This piece closes the front part of a power drawer and holds the connections that a service engineer handles with the drawer pulled out. It stays in place when the rear lid comes off.

Datum: lower middle of the front panel's back; y runs rearward. The drawer's sides are 426 mm apart over their outsides. Their top flanges lie at z 79 as far as y 295, and at z 127.5 from y 305. The rear lid starts at y 300 and needs support there at z 127.5.

A rectangular connector faces forward at x −60, z 105.5, y 300. Its flange is 100 × 43 mm, its body needs a 65 × 35 mm opening, and its four holes are on 83 × 32 mm. Plugging it takes about 100 N. Beside it go three M12 panel fuse holders, changed from the front. The units behind need cooling air. The side flanges have M3 nuts at x ±204, y 40 and 270. A cable guard stands on the piece at the front right, on two M3 screws at y 40: one shares the flange's nut at x 204, the other needs a nut in this piece at x 164. Forty a year.

One bend gives both surfaces that are needed: a flat cover from the panel back to y 302, and a wall rising at y 300. The piece is laser-cut and folded from 2 mm 5052-H32 aluminium. The wall ends at z 127.5, so the rear lid lies on its edge.

The plugging force acts 24.5 mm above the cover. Counting only 100 mm of wall, the stress at the bend is 100 × 24.5 / 67 = 37 MPa, well below yield. The lid only lies on the wall's edge and takes none of this force.

The connector's opening and holes are cut in the wall. The fuse holders get 12.3 mm holes at x 25, 55 and 85, level with the connector; the 30 mm pitch leaves finger room around each cap. Fifteen slots of 33 × 8 mm in the flat part let in air through about 38 cm². M3 screws hold the cover to the side flanges. A clinch nut in the 4.2 mm hole at x 164 takes the cable guard's second screw.

CAD program (CadQuery, mm):

```python
"""Drawer deck."""

import cadquery as cq

THIN, THICK = 1.5, 2
CLEAR = {3: 3.4, 4: 4.5}
CLINCH_HOLE = {3: 4.2}
BOTH = (-1, 1)
TRAY_X = 213
LID_LOW = 81
LID_HIGH = 129
LID_STEP = 300
LID_SCREW_X, LID_SCREWS = 204, ((40, LID_LOW), (270, LID_LOW), (340, LID_HIGH), (610, LID_HIGH))
VENT_XS, VENT_L, VENT_W = (-100, 0, 100), 33, 4
TRUNK_X, TRUNK_Z = -60, 105.5
TRUNK_HOLES = (83, 32)
TRUNK_CUT = (65, 35)
FUSE_XS = (25, 55, 85)
FUSE_D = 12
GUARD_X = 184

LID_SCREW_POINTS = [(s * LID_SCREW_X, y, z) for s in BOTH for y, z in LID_SCREWS]
TRUNK_SCREWS = [(i * TRUNK_HOLES[0] / 2, j * TRUNK_HOLES[1] / 2) for i in BOTH for j in BOTH]
GUARD_SCREWS = [(LID_SCREW_X, LID_SCREWS[0][0]), (2 * GUARD_X - LID_SCREW_X, LID_SCREWS[0][0])]


def make_drawer_deck():
    """It stays on the drawer's sides. Its wall takes the rectangular connector and the fuse holders, which stand 110 clear of the drawer's cart when the drawer is pulled out."""
    top = LID_HIGH - THIN
    floor = cq.Workplane("XY", origin=(0, 0, LID_LOW))
    wall = cq.Workplane("XZ", origin=(0, LID_STEP, 0))
    return (
        cq.Workplane("YZ", origin=(-TRAY_X, 0, 0))
        .moveTo(LID_STEP, top)
        .lineTo(LID_STEP, LID_LOW + THICK)
        .tangentArcPoint((LID_STEP - THICK, LID_LOW), relative=False)
        .lineTo(1, LID_LOW)
        .lineTo(1, LID_LOW - THICK)
        .lineTo(LID_STEP - THICK, LID_LOW - THICK)
        .tangentArcPoint((LID_STEP + THICK, LID_LOW + THICK), relative=False)
        .lineTo(LID_STEP + THICK, top)
        .close()
        .extrude(2 * TRAY_X)
        .copyWorkplane(floor)
        .pushPoints([(x, 37 + 19 * k) for x in VENT_XS for k in range(5)])
        .slot2D(VENT_L, 2 * VENT_W)
        .cutBlind(-THICK)
        .pushPoints([(x, y) for x, y, z in LID_SCREW_POINTS if z == LID_LOW])
        .hole(CLEAR[3], THICK)
        .pushPoints([GUARD_SCREWS[1]])
        .hole(CLINCH_HOLE[3], THICK)
        .copyWorkplane(wall)
        .pushPoints([(TRUNK_X, TRUNK_Z)])
        .rect(*TRUNK_CUT)
        .cutBlind(-THICK)
        .pushPoints([(TRUNK_X + x, TRUNK_Z + z) for x, z in TRUNK_SCREWS])
        .hole(CLEAR[4], THICK)
        .pushPoints([(x, TRUNK_Z) for x in FUSE_XS])
        .hole(FUSE_D + 0.3, THICK)
    )


result = make_drawer_deck()
```
